This link joins a small robot's waist to its upper arm. From the waist axis and the waist ring's top face, that ring is 110 mm across with M5 clearance holes on a 102 mm circle at 0, 68, 112, 180, 248 and 292°, counted from the front toward the left, with room for bolt heads only underneath, and 5.2 mm holes on the same circle at 225 and 315° for two dowels that clock the link; the shoulder axis runs left to right 115 mm up. The shoulder reducer's 90 mm ring starts 10 mm left and takes twelve M3 screws on an 84 mm circle, and the upper arm swings past 37 mm left, but for a lug 54 to 73 mm from the shoulder axis, which reaches in to 11.5 mm left and strikes the buffers, and for its web and motor cover, which cross over this link's head, at least 62 mm from the shoulder axis, to a cable plate 50.5 mm right. Two buffers, 20 × 25 × 15 mm, 64 mm from the shoulder axis, with their faces on rays 34° to the front and rear of straight down, each take 6 kN from the arm; peak torques are 127 N m at the waist and 113 N m at the shoulder. Cables rise through the waist in a 25 mm tube, which this link holds by a 42 mm collar, 4 mm thick, above a 5 mm lip seal, and leave to the right along the shoulder axis, away from the grease. Make 400 a year.

Two reducer seats at right angles, with a cable room between them, make a hollow shape that suits a sand casting in A356. The seats are then milled.

- **Foot:** a 110 mm recess, 2 mm deep, centres it on the waist ring. The head overhangs the bolts, so they come from below into nuts, which stand on milled pads 8 mm thick, or 13 mm for the two on the right.
- **Shoulder seat:** a 90 mm bore, 25 mm deep, in a left face at 35 mm. That leaves 2 mm to the upper arm.
- **Grease and cables:** an 8.5 mm wall closes the seat, but for a threaded hole that takes a plug, and holds its twelve M3 threads. Behind it the cable room, with 6 mm walls, is open to the right, so the harness can be tied by hand.
- **Buffers:** each lies in a recess as deep as its 25 mm width. The neck stays solid behind both, because 6 kN at 64 mm is 384 N m, over three times the joint's peak torque.

The model, in build123d:

```python
"""Shoulder, with x forward, y to the left and z up.

The origin is on the waist axis, 180 mm below the waist ring's top face. J1 is the waist joint, J2 the shoulder joint.
"""

from functools import cache
from math import acos, atan2, cos, degrees, hypot, pi, radians, sin, tan
from types import SimpleNamespace as Sizes
from build123d import *

SHOULDER_HEIGHT = 295
UPPER_ARM = 310
FOREARM = 335
TRAVEL = {"J1": (-240, 240), "J2": (-117, 120), "J3": (0, 160), "J4": (-200, 200), "J5": (-120, 120), "J6": (-360, 360)}
OVERRUN = 1  # J1, J4, J5 and the stretched elbow meet their buffers so many degrees past the end of their travel
CLOSE_OVERRUN = 0.5  # J2 and the folded elbow, which strike on milled faces, meet theirs sooner
DRAFT = 1
STOCK = 2
LEAD_IN = 0.5
BLIND_M3 = 6.5
PILOT_DEPTH = 2
CLEAR = {2.5: 2.9, 3: 3.4, 4: 4.5, 5: 5.5, 8: 9}
NIPPLE = Sizes(thread=4, stud=3.5, hex=5, height=3, tapped=6, way=3.3, spot_face=8.5)  # DIN 3405 funnel nipple
ORIGIN_PIN = Sizes(diameter=5, depth=7, clear=6.1, waist=76, lug=-60, shoulder=(9, -53), elbow=(-33, 35), roll=26, wrist=30)
SIZE_25 = Sizes(size=25, outer=110, inner=85, length=34, ring=22, cup=64, cam=10, outer_circle=102, inner_circle=77, screw=4, output_screw=5)
SIZE_20 = Sizes(size=20, outer=90, inner=70, length=29, ring=19, cup=51, cam=9, outer_circle=84, inner_circle=62, screw=3)
SIZE_17 = Sizes(size=17, outer=80, inner=60, length=26.5, ring=18, cup=46, cam=9, outer_circle=74, inner_circle=54, screw=3)
SIZE_14 = Sizes(size=14, outer=70, inner=50, length=17.5, ring=13.5, cup=37, cam=6, outer_circle=64, inner_circle=44, screw=3)
SIZE_11 = Sizes(size=11, body=42, length=17, flange=3, cup=30, cam=5, output=34, output_circle=14, inner_circle=36, screw=2.5)
B6806 = Sizes(bore=30, outside=42, width=7, clip=1.5, groove=43.2, margin=1.5, band=2.3, lug=0)
B6805 = Sizes(bore=25, outside=37, width=7, clip=1.5, groove=38.2, margin=1.5, band=2.3, lug=0)
B6900 = Sizes(bore=10, outside=22, width=6, clip=1, groove=23, margin=1.5, band=2.5, lug=4.2)
B698 = Sizes(bore=8, outside=19, width=6, clip=1, groove=20, margin=1, band=2.2, lug=4.1)
PULLEY_24_11 = Sizes(teeth=24, bore=11, width=10, flange=1, nose=0)
PULLEY_24_8 = Sizes(teeth=24, bore=8, width=7, flange=1, nose=0)
PULLEY_40 = Sizes(teeth=40, bore=10, width=10, flange=0, nose=0)
PULLEY_38 = Sizes(teeth=38, bore=25, width=7, flange=1, nose=4)
PULLEY_66 = Sizes(teeth=66, bore=30, width=10, flange=1, nose=4)
SIXTEEN = [22.5 * k for k in range(16)]
DRIVES = {
    "J1": Sizes(reducer=SIZE_25, ratio=50, bearing=B6806, seal=5, collar=32, spread=0, lip=1.5, body=50, web=8, flange=4, end=0, hollow=26, pulley=PULLEY_66, pinion=PULLEY_24_11, belt=276,
                outer_angles=(0, 68, 112, 180, 248, 292), inner_angles=range(0, 360, 30), rated=54, peak=127, grams=(620, 560, 260)),
    "J2": Sizes(reducer=SIZE_20, ratio=120, bearing=B6900, seal=4, collar=13, spread=5, lip=1.5, body=30, web=6, flange=4, end=8, hollow=0, pulley=PULLEY_40, pinion=PULLEY_24_11, belt=306,
                outer_angles=range(0, 360, 30), inner_angles=SIXTEEN, rated=64, peak=113, grams=(380, 340, 90)),
    "J3": Sizes(reducer=SIZE_17, ratio=100, bearing=B6900, seal=4, collar=13, spread=5, lip=1.5, body=30, web=6, flange=4, end=8, hollow=0, pulley=PULLEY_40, pinion=PULLEY_24_8, belt=345,
                outer_angles=range(0, 360, 30), inner_angles=SIXTEEN, rated=36, peak=70, grams=(290, 220, 60)),
    "J4": Sizes(reducer=SIZE_17, ratio=50, bearing=B6805, seal=4, collar=28, spread=0, lip=1.5, body=43, web=5, flange=3, end=0, hollow=21.5, pulley=PULLEY_38, pinion=PULLEY_24_8, belt=216,
                outer_angles=SIXTEEN[1::2], inner_angles=range(0, 315, 45), rated=8.8, peak=26, grams=(290, 220, 120)),
    "J5": Sizes(reducer=SIZE_14, ratio=80, bearing=B698, seal=3, collar=12, spread=0, lip=0.5, body=24, web=5, flange=2.5, end=6, hollow=0, pulley=PULLEY_24_8, pinion=PULLEY_24_8, belt=363,
                outer_angles=range(0, 360, 60), inner_angles=range(0, 360, 60), rated=5.1, peak=15, grams=(170, 130, 30)),
    "J6": Sizes(reducer=SIZE_11, ratio=50, bearing=B698, seal=3, collar=12, spread=9.5, lip=1, body=23, web=0, flange=2, end=6, hollow=0, pulley=PULLEY_24_8, pinion=PULLEY_24_8, belt=273,
                inner_angles=(30, 150, 210, 330), rated=3.2, peak=8.3, grams=(45, 105, 15)),
}
GUARD_COLLAR = 4
GREASE_CAP = Sizes(thread=14, pitch=1.5, length=8, key=7)  # DIN 906
BLOCK_BUFFER, STRIP_BUFFER = Sizes(length=20, width=25, thickness=15), Sizes(length=40, width=10, thickness=16)
BUFFER_SCREW = Sizes(size=3, length=10, bush=5, counterbore=6.5, hole=8)
STOP_RECESS = Sizes(floor=10, corner=4.5, sweep=36)  # its corners leave the block room to bulge
BRACKET = Sizes(width=20, foot=22, height=26, screws=[(-5, -16), (5, -16)], slot=(7, 2.5, 11), notch=(3, 5, 21))
BASE = Sizes(foot=160, foot_top=12, bolts=135, underside=4, drum=78, ring=92, ring_from=112, top=141, ceiling=134, room=70, seat=146,
             neck=56, channel=50, box=61, box_front=-80, box_step=-92, box_lip=-103, box_rear=-149, box_top=132, sill=67, cheek=58.3,
             bulge=40, bulge_face=-88, cell_floor=-66, cell_wall=5, bolt_seat=59, datum=82, datum_pad=(-25, 13))
SHOULDER = Sizes(right=-45, step=24, left=35, boss=49, foot=60, underside=178, foot_top=185, pad=188, right_pad=193, floor=192, wall=6, back=1.5, plate_from=201, sill=204, pad_from=46,
                 pad_half=20, relief=2.4, lug=-72, side_hole=(0, 228))
SHOULDER_OUTLINE = [(-39, 186, 6), (39, 186, 6), (99, 236, -60), (0, SHOULDER_HEIGHT, 52), (-99, 236, -60)]
SHOULDER_SCREWS = [(s * x, z) for s in (-1, 1) for x, z in ((29, 207), (34, 248), (32.5, 327.5))]
J2_STOP = Sizes(radius=64, angle=146)  # a buffer in each left corner of the neck
J2_ANVIL = Sizes(half=22, top=256, bottom=216, way=11)  # solid metal behind both buffers, with a way for the harness
SHOULDER_TIE, SHOULDER_EARTH = (7, 243), (-20, 318)
J1_GREASE = Sizes(spot=(-26, 189), face=-42, turn=-10)
J1_DRAIN = Sizes(spot=(25, 189), face=-41, turn=-8)
J2_DRAIN = Sizes(spot=(11, 5.7), face=343.5, turn=309)
WAIST_PINS = Sizes(diameter=5, length=16, angles=(225, 315), hole=5.2)  # clock the shoulder on J1, whose pilot centres it and whose bolts carry the torque
ARM = Sizes(inner=37, floor=45, outer=72, rim=10, plate=-50.5, plate_thickness=3, cover=-88.5, post=80, post_seat=35.5, post_pad=12, spacer=30, gate_flat=58.5, motor_angles={"J2": 98.2, "J3": 257})
ARM_OUTLINE = [(0, 0, 60), (52, 240, -30), (0, UPPER_ARM, 49), (-55, 206, 30)]
ELBOW = Sizes(right=-44, left=35, front=74, rear=-42, rear_from=12, top=96, back=4, left_wall=31, boss=44, wall=6, motor_rise=11, legs=-21)
FOLD_STOP = Sizes(radius=58.5, outer=73, lug=11)  # a buffer on a lug of the upper arm, which a ledge in the elbow's flank meets
STRETCH_STOP = Sizes(middle=41, rib=11, top=46, root=27, spread=6)  # a buffer on a rib of the elbow, under the conduit, which meets the upper arm's rim
PLANES = {"x": (Plane.YZ, 1), "y": (Plane.XZ, -1), "z": (Plane.XY, 1)}


def plane(axis, at):
    """The sketch plane across an axis: (y, z) across x, (x, z) across y, (x, y) across z."""
    flat, sign = PLANES[axis]
    return flat.offset(sign * at)


def polar(circle, angles, centre=(0, 0)):
    return [(centre[0] + circle / 2 * cos(radians(a)), centre[1] + circle / 2 * sin(radians(a))) for a in angles]


def shifted(spots, by):
    return [(u + by[0], v + by[1], *rest) for u, v, *rest in spots]


def corners(points):
    """Wheels for a polygon of (u, v, corner radius), taken anticlockwise."""
    if sum(a[0] * b[1] - b[0] * a[1] for a, b in zip(points, points[1:] + points[:1])) < 0:
        points = points[::-1]
    wheels = []
    for before, (u, v, r), after in zip(points[-1:] + points[:-1], points, points[1:] + points[:1]):
        back, on = (Vector(p[0] - u, p[1] - v).normalized() for p in (before, after))
        centre = Vector(u, v) + (back + on).normalized() * (r / sin(acos(back.dot(on)) / 2))
        wheels.append((centre.X, centre.Y, r if on.cross(back).Z > 0 else -r))
    return wheels


def box(u0, u1, v0, v1, r):
    return corners([(u0, v0, r), (u1, v0, r), (u1, v1, r), (u0, v1, r)])


def on_ray(wheels, angle, hand=1, centre=(0, 0)):
    """Wheels given along a ray from a joint's axis and across it; a hand of -1 counts across it clockwise."""
    return shifted([tuple(Vector(u, hand * v, r).rotate(Axis.Z, angle)) for u, v, r in wheels[::hand]], centre)


def tangent_normal(a, b):
    """The way, in radians, in which the line from one wheel to the next looks outward."""
    return atan2(b[1] - a[1], b[0] - a[0]) - acos((a[2] - b[2]) / hypot(b[0] - a[0], b[1] - a[1]))


def outline(wheels, grow=0):
    """The sketch inside a line that runs anticlockwise round the wheels."""
    wheels = [(u, v, r + grow) for u, v, r in wheels]
    with BuildSketch(mode=Mode.PRIVATE) as sketch:
        if len(wheels) == 1:
            with Locations(wheels[0][:2]):
                Circle(wheels[0][2])
        else:
            pairs = list(zip(wheels, wheels[1:] + wheels[:1]))
            normals = [tangent_normal(a, b) for a, b in pairs]
            rim = lambda wheel, angle: (wheel[0] + wheel[2] * cos(angle), wheel[1] + wheel[2] * sin(angle))
            with BuildLine():
                for k, (a, b) in enumerate(pairs):
                    sweep = (normals[k] - normals[k - 1]) % (2 * pi) - (2 * pi if a[2] < 0 else 0)
                    if a[2]:
                        ThreePointArc(*(rim(a, normals[k - 1] + sweep * part) for part in (0, 0.5, 1)))
                    Line(rim(a, normals[k]), rim(b, normals[k]))
            make_face()
    return sketch.sketch


def prism(wheels, axis, start, end, grow=0, mode=Mode.ADD):
    way = Vector(*(axis == name for name in "xyz")) * (1 if end > start else -1)
    extrude(plane(axis, start) * outline(wheels, grow), abs(end - start), dir=way, mode=mode)


def pocket(wheels, axis, start, end, grow=0):
    prism(wheels, axis, start, end, grow, Mode.SUBTRACT)


def drafted(wheels, axis, start, end, grow=0, draft=DRAFT, mode=Mode.ADD):
    """A prism that narrows from start to end."""
    less = abs(end - start) * tan(radians(draft))
    loft([plane(axis, start) * outline(wheels, grow), plane(axis, end) * outline(wheels, grow - less)], ruled=True, mode=mode)


def rods(spots, diameter, axis, start, end, mode=Mode.ADD):
    flat, sign = PLANES[axis]
    low = plane(axis, start if (end - start) * sign > 0 else end)
    add([Solid.make_cylinder(diameter / 2, abs(end - start), Plane(low.from_local_coords(tuple(spot)), flat.x_dir, flat.z_dir)) for spot in spots], mode=mode)


def holes(spots, diameter, axis, start, end):
    rods(spots, diameter, axis, start, end, Mode.SUBTRACT)


def seat(spot, diameter, axis, mouth, floor):
    """A bore with a lead-in at its mouth."""
    holes([spot], diameter, axis, mouth, floor)
    inward = LEAD_IN if floor > mouth else -LEAD_IN
    drafted([(*spot, diameter / 2 + LEAD_IN)], axis, mouth, mouth + inward, draft=45, mode=Mode.SUBTRACT)


def turned(profile, mode=Mode.ADD):
    """Revolves a profile of (diameter, z) or (diameter, z, chamfer) about z."""
    points = []
    for before, here, after in zip(profile[-1:] + profile[:-1], profile, profile[1:] + profile[:1]):
        a, p, b = (Vector(q[0] / 2, q[1]) for q in (before, here, after))
        points += [p + (q - p).normalized() * here[2] for q in (a, b)] if len(here) > 2 else [p]
    with BuildSketch(Plane.XZ, mode=Mode.PRIVATE) as section:
        with BuildLine():
            Polyline(*points, close=True)
        make_face()
    revolve(section.sketch, Axis.Z, mode=mode)


def grease_way(spot, axis, outside, face, end):
    """The spot face and thread of a nipple, and the hole behind it."""
    if outside != face:
        holes([spot], NIPPLE.spot_face, axis, outside, face)
    holes([spot], NIPPLE.thread, axis, face, face + (NIPPLE.tapped if end > face else -NIPPLE.tapped))
    holes([spot], NIPPLE.way, axis, face, end)


def round_edge(builder, axis, at, radius):
    fillet([e for e in builder.edges() if all(abs(tuple(e @ t)["xyz".index(axis)] - at) < 1e-4 for t in (0, 0.5, 1))], radius)


ORIGIN = (0, 0)
J1, J2, J3, J4, J5, J6 = DRIVES.values()
ARM_SEAT = ARM.inner + PILOT_DEPTH
ARM_AXES = {"J2": ORIGIN, "J3": (0, UPPER_ARM)}
J2_CENTRE = (0, SHOULDER_HEIGHT)
J1_OUTPUT = BASE.seat + SIZE_25.length
J2_SEAT_RAYS = [(90 + hand * J2_STOP.angle, hand, J2_CENTRE) for hand in (1, -1)]
FOLD_RAY = (90 - TRAVEL["J3"][1] - CLOSE_OVERRUN, -1, ARM_AXES["J3"])
STRETCH_RAY = degrees(tangent_normal(*ARM_OUTLINE[2:])) + TRAVEL["J3"][0] - OVERRUN - 90
STRETCH_SEAT = ARM_OUTLINE[2][2] + STRIP_BUFFER.thickness
WAIST_BOLTS, WAIST_DOWELS = (polar(SIZE_25.outer_circle, angles) for angles in (J1.outer_angles, WAIST_PINS.angles))
ORIGIN_HOLES = {
    "base": [(0, -ORIGIN_PIN.waist)], "lug": polar(2 * ORIGIN_PIN.waist, [ORIGIN_PIN.lug]), "shoulder": shifted([ORIGIN_PIN.shoulder], J2_CENTRE),
    "upper arm": [ORIGIN_PIN.shoulder, (-ORIGIN_PIN.elbow[1], UPPER_ARM + ORIGIN_PIN.elbow[0])], "elbow": [ORIGIN_PIN.elbow],
    "extension": [(ELBOW.left + ORIGIN_PIN.diameter / 2, ORIGIN_PIN.roll)], "forearm": [(FOREARM + ORIGIN_PIN.wrist, 0)], "wrist": [(0, -ORIGIN_PIN.wrist)],
}


def stop_recess(radius, back, *ray):
    """The room round a block buffer, with its back wall beside a ray, and the way along the barrel by which the upper arm's lug swings in."""
    r, inner, outer = STOP_RECESS.corner, radius - BLOCK_BUFFER.length / 2, radius + BLOCK_BUFFER.length / 2
    ((u, v),) = polar(2 * inner + 0.02, [-STOP_RECESS.sweep])
    return on_ray([(outer, back - r, r), (inner, back - r, r), (0, 0, r - inner), (u, v, r), (outer, v, r)], *ray)


def block_seat(radius, y, angle, hand, centre):
    """Where a block buffer's back lies, with z toward its face and x along the ray."""
    ((x, z, _),) = on_ray([(radius, BLOCK_BUFFER.thickness, 0)], angle, hand, centre)
    return Pos(x, y, z) * Rot(0, -angle, 0) * Rot(90 + 90 * hand, 0, 0)


J2_RECESSES = [stop_recess(J2_STOP.radius, BLOCK_BUFFER.thickness, *ray) for ray in J2_SEAT_RAYS]
BUFFER_SEATS = {
    "shoulder": [block_seat(J2_STOP.radius, STOP_RECESS.floor + BLOCK_BUFFER.width / 2, *ray) for ray in J2_SEAT_RAYS],
    "upper arm": [block_seat(FOLD_STOP.radius, ARM.inner - BLOCK_BUFFER.width / 2, *FOLD_RAY)],
    "elbow": [Rot(0, -STRETCH_RAY, 0) * Pos(STRETCH_SEAT, STRETCH_STOP.top - STRIP_BUFFER.width / 2, STRETCH_STOP.middle) * Rot(0, -90, 0)],
}


def buffer_holes(link):
    with Locations(*BUFFER_SEATS[link]):
        Cylinder(BUFFER_SCREW.size / 2, BUFFER_SCREW.hole, align=(Align.CENTER, Align.CENTER, Align.MAX), mode=Mode.SUBTRACT)


def tie_screws(tie, side):
    """The screws of a harness bracket whose tongue stands at tie, with its foot toward side along x."""
    return [(tie[0] - side * v, tie[1] + u) for u, v in BRACKET.screws]


SHOULDER_BLIND = [*tie_screws(SHOULDER_TIE, 1), SHOULDER_EARTH]


@cache
def shoulder_outside():
    s = SHOULDER
    with BuildPart() as body:
        turned([(0, s.underside - 4), (2 * s.foot, s.underside - 4), (2 * s.foot, s.foot_top - 1), (0, s.foot_top + 5)])
        for side in (-1, 1):
            drafted(box(-70, 70, s.underside - 9, s.underside - 3, 1), "y", 0, side * 70, draft=-DRAFT, mode=Mode.SUBTRACT)
        for end in (s.right - STOCK, s.step):
            drafted(SHOULDER_OUTLINE, "y", 0, end)
        drafted([(*J2_CENTRE, s.boss)], "y", s.step, s.left + STOCK)
        drafted(corners([(-43, s.underside + 3, 2), (43, s.underside + 3, 2), (37.5, 236, 8), (-37.5, 236, 8)]), "y", s.step, s.left, draft=3)
        drafted(box(-J2_ANVIL.half, J2_ANVIL.half, J2_ANVIL.bottom, J2_ANVIL.top, 3), "y", s.step, s.left, draft=3)
        for side, top in ((-1, s.right_pad), (1, s.pad)):
            drafted(box(-25, 25, s.underside + 2, top + 1.5, 2), "y", 0, side * 54)
            drafted(box(-58, 58, s.underside + 2, s.pad + 1.5, 1), "y", 0, side * s.pad_half)
        drafted(box(30, 45.5, s.underside + 0.5, s.floor - 1, 2), "y", 0, s.lug)  # lug for the origin pin
        drafted([(*J2_CENTRE, SIZE_20.outer / 2 - STOCK)], "y", s.left + STOCK, ARM_SEAT - SIZE_20.length + STOCK, draft=2, mode=Mode.SUBTRACT)
    return body.part


def shoulder_opening(bottom=SHOULDER.sill):
    half = 34 - (bottom - SHOULDER.floor) / 6
    return [(-half, bottom + 4, 10), (half, bottom + 4, 10), *SHOULDER_OUTLINE[2:]]


def sill_reliefs():
    """Room in the sill for the two nuts that stand against it."""
    return [box(x - 8, x + 8, SHOULDER.right_pad, SHOULDER.sill + 4, 3.2) for x, y in WAIST_BOLTS if y < SHOULDER.right]


@cache
def shoulder_room():
    s = SHOULDER
    with BuildPart() as room:
        prism(shoulder_opening(s.floor), "y", s.right - 10, s.back, grow=-s.wall)
        round_edge(room, "y", s.back, 2)
        pocket(box(-s.foot, s.foot, s.floor, s.sill, 0), "y", s.right - 10, s.right + s.wall)
        prism(box(-27, 27, s.floor, 230, 5), "y", s.back - 3, s.left - s.wall)
        round_edge(room, "y", s.left - s.wall, 3)
        for side in (-1, 1):
            pocket(box(side * J2_ANVIL.way, side * s.foot, J2_ANVIL.bottom, J2_ANVIL.top, 5), "y", s.back, s.left)
        for x, z in SHOULDER_SCREWS:
            out = Vector(x, max(z - SHOULDER_HEIGHT, 0)).normalized() * 12
            pocket([(x, z, 4), (x + out.X, z + out.Y, 5)], "y", s.right - 10, s.right + 14)
    return room.part


s, far, floor = SHOULDER, 400, ARM_SEAT - SIZE_20.length
with BuildPart() as shoulder:
    add(shoulder_outside())
    add(shoulder_room(), mode=Mode.SUBTRACT)
    split(bisect_by=Plane.XY.offset(s.underside))
    pocket(box(-far, far, s.right_pad, far, 0), "y", s.right, -far)
    pocket(box(-far, far, s.pad, far, 0), "y", s.left, far)
    for side in (-1, 1):
        pocket(box(-s.pad_half, s.pad_half, s.pad, s.pad + 20, 0), "x", side * s.pad_from, side * far)
    for relief in sill_reliefs():
        pocket(relief, "y", s.right, s.right + s.relief)
    seat(J2_CENTRE, SIZE_20.outer, "y", s.left, floor)
    holes([J2_CENTRE], GREASE_CAP.thread, "y", floor, s.back)
    holes(polar(SIZE_20.outer_circle, J2.outer_angles, J2_CENTRE), 3, "y", floor, s.back)
    holes(SHOULDER_BLIND, 3, "y", s.back, s.back + BLIND_M3)
    for recess in J2_RECESSES:
        pocket(recess, "y", s.left, STOP_RECESS.floor)
    buffer_holes("shoulder")
    holes(SHOULDER_SCREWS, 3, "y", s.right, s.right + 8)
    holes([s.side_hole], CLEAR[5], "y", s.left, s.left - 3)
    holes(ORIGIN_HOLES["shoulder"], ORIGIN_PIN.diameter, "y", s.left, s.left - ORIGIN_PIN.depth)
    holes(ORIGIN_HOLES["lug"], ORIGIN_PIN.diameter, "z", s.underside, s.floor)
    for way in (J1_GREASE, J1_DRAIN):
        grease_way(way.spot, "x", -s.foot, way.face, way.turn + 1)
        holes([(way.turn, way.spot[0])], NIPPLE.way, "z", J1_OUTPUT, way.spot[1])
    grease_way(J2_DRAIN.spot, "z", J2_DRAIN.face + 4, J2_DRAIN.face, J2_DRAIN.turn - 1)
    holes([(J2_DRAIN.spot[0], J2_DRAIN.turn)], NIPPLE.way, "y", floor, J2_DRAIN.spot[1])
    seat(ORIGIN, SIZE_25.outer, "z", s.underside, J1_OUTPUT)
    seat(ORIGIN, B6806.outside, "z", J1_OUTPUT, J1_OUTPUT + J1.seal + GUARD_COLLAR)
    holes([ORIGIN], J1.hollow, "z", J1_OUTPUT, s.floor)
    holes(WAIST_BOLTS, CLEAR[SIZE_25.output_screw], "z", J1_OUTPUT, s.right_pad)
    holes(WAIST_DOWELS, WAIST_PINS.diameter, "z", J1_OUTPUT, J1_OUTPUT + WAIST_PINS.length / 2)

result = shoulder.part
```
